A fisheye lens that sees 180° looks out of an outdoor camera through this clear cover. It stands in a 19.0 mm bore on a ledge that reaches in to 15.2 mm diameter; measured forward from that ledge, the bore's opaque rim ends at 1.6 mm, and the lens's front glass, 11.2 mm across, rises from 1.2 mm at its edge to 3.2 mm at its tip. The cover must keep out rain, stay clear of the glass, and survive the 90 g camera falling on it from 1 m. The need is 200,000 a year.

A fall of 1 m brings 0.09 × 9.81 × 1 = 0.9 J onto a thin clear shell. Polycarbonate is chosen over acrylic or glass for its toughness, and is moulded in an optically polished tool. Bare, it scratches more easily than glass, which is the price.

The cap lies between two concentric spheres of 13.2 and 12.0 mm radius. The wall is thus an even 1.2 mm and bends the picture little. It rises 5.3 mm from the ledge and clears the lens's tip by 0.9 mm.

The curved part starts 1.4 mm above the ledge, just below the opaque rim, so sideways rays pass through the sphere and not through the straight foot. The foot is 18.8 mm across, 0.1 mm clear of the bore all round, and stands on the ledge with its full 1.2 mm of wall. An unbroken ring of glue on the ledge and in the gap holds the cap and keeps out the rain. A flat, 0.3 mm deep, leaves room for the stub of the gate, where the rim hides it.

CAD program (CadQuery, mm):

```python
"""Dome, lying tip down: z = 0 is the outside of its tip, and the foot's end at z = DOME_H stands on the ledge."""

import cadquery as cq

GATE_FLAT = 0.3
DOME_R, DOME_T, DOME_FOOT_R, DOME_H = 13.2, 1.2, 9.4, 5.3


def cap_body(inset):
    ball = cq.Workplane("XY", origin=(0, 0, DOME_R)).sphere(DOME_R - inset)
    return cq.Workplane("XY").circle(DOME_FOOT_R - inset).extrude(DOME_H).intersect(ball)


cap = cap_body(0).cut(cap_body(DOME_T))

# room for the gate's stub
gate = (
    cq.Workplane("XZ", origin=(0, -(DOME_FOOT_R - GATE_FLAT), 0))
    .rect(2 * DOME_FOOT_R, 4 * DOME_H)
    .extrude(DOME_FOOT_R)
)

result = cap.cut(gate)
```
